This upright wall carries one wheel's gear motor and holds a robot's two body plates 30 mm apart. Datum: wheel axis, x to the rear, y up, in mm.

- Motor, on the outer face: 5.4 shaft at the origin, running through; 4 mm peg at x = -11; two M3 holes at x = -20.5, 17.5 apart. Stall torque 0.039 N m.
- Deck above, 2.5 thick: slots 7.5 × 2.7 at x = -1.5 and -17. Its rear edge, at x = 29.5, has a notch 3.1 deep. The deck is in place first, and no screw may enter it.
- Bottom plate: slots 7.7 × 2.7 at x = -3 and -30. An M3 × 10 screw comes up through its 2.5 mm at x = 17.
- Rear wall: tab 18.1 × 2.5, centred on (25.25, 0).
- Two motor leads pass near (-33.5, -9) and must be held there.
- A blow of 20 N may land on the deck.
- 10,000 a year, for both sides of the robot.

With no screws allowed in the deck, the wall has to hook on. A lug at the rear reaches over the deck's edge, and its throat opens at 7 degrees. The wall goes on tilted and swings up until two tabs press into the deck. Those tabs have long 1.25 mm lead-ins because they arrive at an angle.

The wall is 2.5 mm plywood, laser-cut, 67.5 mm long and 30 mm high between the plates. It is symmetrical through its thickness, so one piece serves both sides.

From below, the M3 screw reaches 7.5 mm into the edge. A screw would split the plies, so it runs in a T-slot to a nut pressed in from the side, with 4 mm of wood under the nut. The shaft hole is 8 mm, well clear of the turning 5.4 mm shaft, and the peg and screws place the motor. Two slots with a 3 mm web between them take a cable tie for the leads.

The part in CadQuery (millimetres):

```python
"""Motor wall. Origin on the wheel axis, x to the rear, y up. Names that end in _Y give places along x."""

import math
import cadquery as cq

PLY = 2.5  # basswood model plywood, 2.4 to 2.6
PLAY = 0.2  # no joint grips on the sheet's thickness
SLOT = PLY + PLAY
GRIP = 0.08  # a pressed tab is so much longer than its slot
LEAD_IN = 0.5  # chamfer on tabs
BOLT_HOLE_D = 3.2  # for M3
NUT = (5.5, 2.4)  # ISO 4032 M3: across flats, high
NUT_SEAT = 4  # wood under the nut in a T-slot
TIE = (2.5, 1)  # strap of a 2.5 x 100 cable tie
TIE_WEB = 3  # between its two slots
MOUNT_AT = 20.5
MOUNT_PITCH = 17.5
PEG_AT = 11
PEG_HOLE_D = 4.5
SHAFT_HOLE_D = 8
TYRE_D = 65
AXLE_Z = TYRE_D / 2
PLATE_GAP = 30
PLATE_REAR = 29.5
WALL_FRONT = -38
WALL_TAB = 7.5
WALL_TABS_Y = (-1.5, -17)
BOTTOM_TABS_Y = (-3, -30)
LUG_L = 8.5
LUG_H = 3
LUG_NECK = 3  # ahead of it the lug hooks over the deck
WALL_SWING = 7  # the walls are hooked on at this angle and swung up
WALL_SCREW_Y = 17  # a screw from below draws the bottom plate on to each wall
WALL_SCREW_L = 10
WALL_TIE = (-33.5, 23.5)  # x, and height over the floor, of the tie on the motor's leads
REAR_WALL_Y = PLATE_REAR - LUG_NECK  # its outer face
REAR_TAB = 18


def tab(length, height, lead_in=LEAD_IN):
    """A tab that stands on the origin along +y, oversize, with a lead-in at its end."""
    half = (length + GRIP) / 2
    points = [(-half, 0), (half, 0), (half, height - lead_in), (half - LEAD_IN, height), (LEAD_IN - half, height), (-half, height - lead_in)]
    return cq.Workplane("XY").polyline(points).close().extrude(PLY)


def t_slot(reach):
    """For an M3 screw that enters an edge at the origin and reaches so far along +y; its nut is pressed in from the side."""
    return (
        cq.Workplane("XY")
        .rect(BOLT_HOLE_D, reach + 0.5, centered=(True, False))
        .extrude(PLY)
        .moveTo(0, NUT_SEAT)
        .rect(NUT[0] - GRIP, NUT[1] + PLAY, centered=(True, False))
        .extrude(PLY)
    )


def tie_slots():
    """Two slots for a cable tie, one above the other."""
    length, width = (size + 1 for size in TIE)
    return cq.Workplane("XY").rarray(1, TIE_WEB + width, 1, 2).rect(length, width).extrude(PLY)


def motor_holes():
    """Holes for a TT gearbox's two M3 screws and its peg: shaft at the origin, can toward -x."""
    return (
        cq.Workplane("XY")
        .pushPoints([(-MOUNT_AT, -MOUNT_PITCH / 2), (-MOUNT_AT, MOUNT_PITCH / 2)])
        .circle(BOLT_HOLE_D / 2)
        .extrude(PLY)
        .pushPoints([(-PEG_AT, 0)])
        .circle(PEG_HOLE_D / 2)
        .extrude(PLY)
    )


wall = (
    cq.Workplane("XY")
    .moveTo(WALL_FRONT, -PLATE_GAP / 2)
    .rect(PLATE_REAR - WALL_FRONT, PLATE_GAP, centered=False)
    .extrude(PLY)
)

# the lug that stands above the deck
lug = (
    cq.Workplane("XY")
    .moveTo(PLATE_REAR - LUG_L, PLATE_GAP / 2)
    .rect(LUG_L, PLY + LUG_H, centered=False)
    .extrude(PLY)
    .edges("|Z and >Y")
    .fillet(LUG_H)
)

# its throat
throat = PLY + PLAY / 2
lug = lug.cut(
    cq.Workplane("XY", origin=(REAR_WALL_Y, PLATE_GAP / 2, 0))
    .polyline([(0, 0), (0, throat), (-LUG_L, throat + LUG_L * math.tan(math.radians(WALL_SWING))), (-LUG_L, 0)])
    .close()
    .extrude(PLY)
)
wall = wall.union(lug)

for y in WALL_TABS_Y:
    wall = wall.union(tab(WALL_TAB, PLY, lead_in=PLY / 2).translate((y, PLATE_GAP / 2, 0)))
for y in BOTTOM_TABS_Y:
    wall = wall.union(tab(WALL_TAB, PLY).rotate((0, 0, 0), (0, 0, 1), 180).translate((y, -PLATE_GAP / 2, 0)))

wall = (
    wall.cut(t_slot(WALL_SCREW_L - PLY).translate((WALL_SCREW_Y, -PLATE_GAP / 2, 0)))
    .cut(motor_holes())
    .cut(cq.Workplane("XY").circle(SHAFT_HOLE_D / 2).extrude(PLY))
    .cut(cq.Workplane("XY").moveTo(REAR_WALL_Y - PLY / 2, 0).rect(SLOT, REAR_TAB).extrude(PLY))
    .cut(tie_slots().translate((WALL_TIE[0], WALL_TIE[1] - AXLE_Z, 0)))
)

result = wall
```
